Side rail of a board conveyor; one stands at each board edge, facing inward. 400 a year.

Datum: rail middle, the face beside the board, and belt top (z = 0).

- Three belts, 3 mm wide and 1 mm thick, must be carried inside a 5 mm edge strip. Rollers of 16 mm: x = ±340, ±362, ±630.5, z = −9.
- Motors, 42 mm frame (22 mm pilot, 31 mm hole square), behind the rail: x = ±612.5 and either 332 or −332, z = −34.
- Supports: M5 pairs at x = ±470 ± 12, z = −34.
- Clamp guides, M4: x = ±250, z = −32; x = 0, z = −50.
- Sensors, M3 pairs ± 6: x = −545, 170, 545, z = −27.
- Six hold-down lips on top at z = 3, 118 mm apart, M3 pairs ± 12.
- Load: 94 N upward under the lips.
- Boards enter from either end. The cabinet is 1,285 mm long; milling travel is about 1,270 mm.

Everything that guides the board hangs on this rail, so I mill it from one bar of 6061. It is 1,269 mm long, as far as the mill reaches, and ends 8 mm inside the cabinet.

The body is 12 mm thick and 61 mm high. A short board loads only one or two lips, so I take all 94 N at the middle of the 940 mm between supports: it bends 94 × 940³ / (48 × 69,000 × 227,000) = 0.104 mm at most.

Ledges 3 mm wide and 5 mm high are left standing under the upper belt runs. They keep the belts from sagging and stay within the edge strip. They stop 16 mm short of each roller's axis. At both ends the top 7 mm flare back by 3 mm over 6 mm, so a board that arrives slightly off line slides in.

I cut motor seats at both +332 and −332. The opposite rail is then the same piece turned round, and each uses the seat it needs. Motor screws sink into counterbores, clear of the belts.

The part in FreeCAD (millimetres):

```python
"""Conveyor rail."""

import math
import FreeCAD as App
import Part
from FreeCAD import Vector


def row(count, pitch, middle=0):
    return [middle + pitch * (k - (count - 1) / 2) for k in range(count)]


def grid(us, vs):
    return [(u, v) for u in us for v in vs]


def both(half, middle=0):
    return (middle - half, middle + half)


PITCH = {2: 0.4, 2.5: 0.45, 3: 0.5, 4: 0.7, 5: 0.8, 6: 1, 8: 1.25, 16: 2}
CLEAR = {2: 2.4, 2.5: 2.9, 3: 3.4, 4: 4.5, 5: 5.5, 6: 6.6, 8: 9}
COUNTERBORE = {3: (6.2, 3.2), 4: (7.8, 4.5), 5: (9.5, 5.5), 6: (11, 6.5)}
BELT_Z = 880
TRACK_HALF = 634.5
TRACK_T = 12
TRACK_Z = (822, 883)
LEDGE = 3
FLARE_L, FLARE_W, FLARE_H = 6, 3, 7
EDGE_BELT_T = 1
ROLLER_D = 16
ROLLER_Z, DRIVE_Z = BELT_Z - EDGE_BELT_T - ROLLER_D / 2, 846
LAST_ROLLER = TRACK_HALF - 4
ZONES = {"entry": (-362, -LAST_ROLLER), "middle": (-340, 340), "exit": (362, LAST_ROLLER)}  # idle end, driven end
END_DRIVE = LAST_ROLLER - 18
DRIVES_X = {"entry": -END_DRIVE, "middle": 332, "exit": END_DRIVE}
STEPPER_PILOT = 22
STEPPER_HOLES = grid(both(15.5), both(15.5))
LIPS_X = row(6, 118)
LIP_HOLES = both(12)
FEET_X = both(470)
TRACK_SCREWS = grid(both(12), (846,))
SENSORS_X = (-545, 170, 545)
SENSOR_Z = 853
SENSOR_HOLES = both(6)
BAR_GUIDES = [(-250, 848), (0, 830), (250, 848)]


def shifted(points, by):
    return [(u + du, v + dv) for du, dv in by for u, v in points]


def block(xs, ys, zs):
    return Part.makeBox(xs[1] - xs[0], ys[1] - ys[0], zs[1] - zs[0], Vector(xs[0], ys[0], zs[0]))


def holes(depth, d, points):
    """Cylinders at points (x, z), from the inner face into the rail."""
    return [Part.makeCylinder(d / 2, depth, Vector(x, 0, z), Vector(0, -1, 0)) for x, z in points]


def counterbored(through, size, points):
    """Screw holes from the inner face, where the heads sink in, through the rail."""
    d, depth = COUNTERBORE[size]
    return holes(through, CLEAR[size], points) + holes(depth, d, points)


def blind(level, d, depth, points):
    """Tapped holes in the top face; the pilot runs on and ends in the drill's point."""
    core, run_on = d - PITCH[d], 3 * PITCH[d]
    tip = core / 2 * math.tan(math.radians(20))
    down = Vector(0, 0, -1)
    tools = []
    for x, y in points:
        tools.append(Part.makeCylinder(d / 2, depth, Vector(x, y, level), down))
        tools.append(Part.makeCylinder(core / 2, depth + run_on, Vector(x, y, level), down))
        tools.append(Part.makeCone(core / 2, 0, tip, Vector(x, y, level - depth - run_on), down))
    return tools


ROLLERS = grid([x for ends in ZONES.values() for x in ends], (ROLLER_Z,))
DRIVES = grid([*DRIVES_X.values(), -DRIVES_X["middle"]], (DRIVE_Z,))  # the rear rail is the front one turned round, and uses the other middle seat
SENSOR_SCREWS = shifted(grid(SENSOR_HOLES, (SENSOR_Z,)), grid(SENSORS_X, (0,)))
LIP_SCREWS = shifted(grid(LIP_HOLES, (-TRACK_T / 2,)), grid(LIPS_X, (0,)))


def make_conveyor_rail():
    """Its inner face is y = 0; the ledges carry the upper runs of the belts, and both ends flare above them.

    Heights count from the floor, so the belt top, z = 0 in the brief, is z = 880 here.
    """
    bed, top = BELT_Z - EDGE_BELT_T, TRACK_Z[1]
    rail = block(both(TRACK_HALF), (-TRACK_T, 0), TRACK_Z)
    ledges = [
        block((min(ends) + ROLLER_D, max(ends) - ROLLER_D), (0, LEDGE), (bed - 5, bed))
        for ends in ZONES.values()
    ]
    rail = rail.fuse(ledges).removeSplitter()

    tools = []
    for side in (1, -1):
        z = top - FLARE_H
        start = Vector(side * (TRACK_HALF - FLARE_L), 0, z)
        flare = Part.makePolygon([
            start,
            Vector(side * TRACK_HALF, -FLARE_W, z),
            Vector(side * TRACK_HALF, 0, z),
            start,
        ])
        tools.append(Part.Face(flare).extrude(Vector(0, 0, FLARE_H)))
    tools += holes(TRACK_T, STEPPER_PILOT + 0.5, DRIVES)
    tools += counterbored(TRACK_T, 3, shifted(STEPPER_HOLES, DRIVES))
    tools += holes(TRACK_T, 3, ROLLERS + SENSOR_SCREWS)
    tools += holes(TRACK_T, 4, BAR_GUIDES)
    tools += holes(TRACK_T, 5, shifted(TRACK_SCREWS, grid(FEET_X, (0,))))
    tools += blind(top, 3, 7, LIP_SCREWS)
    return rail.cut(tools).removeSplitter()


result = make_conveyor_rail()
Part.show(result)
```
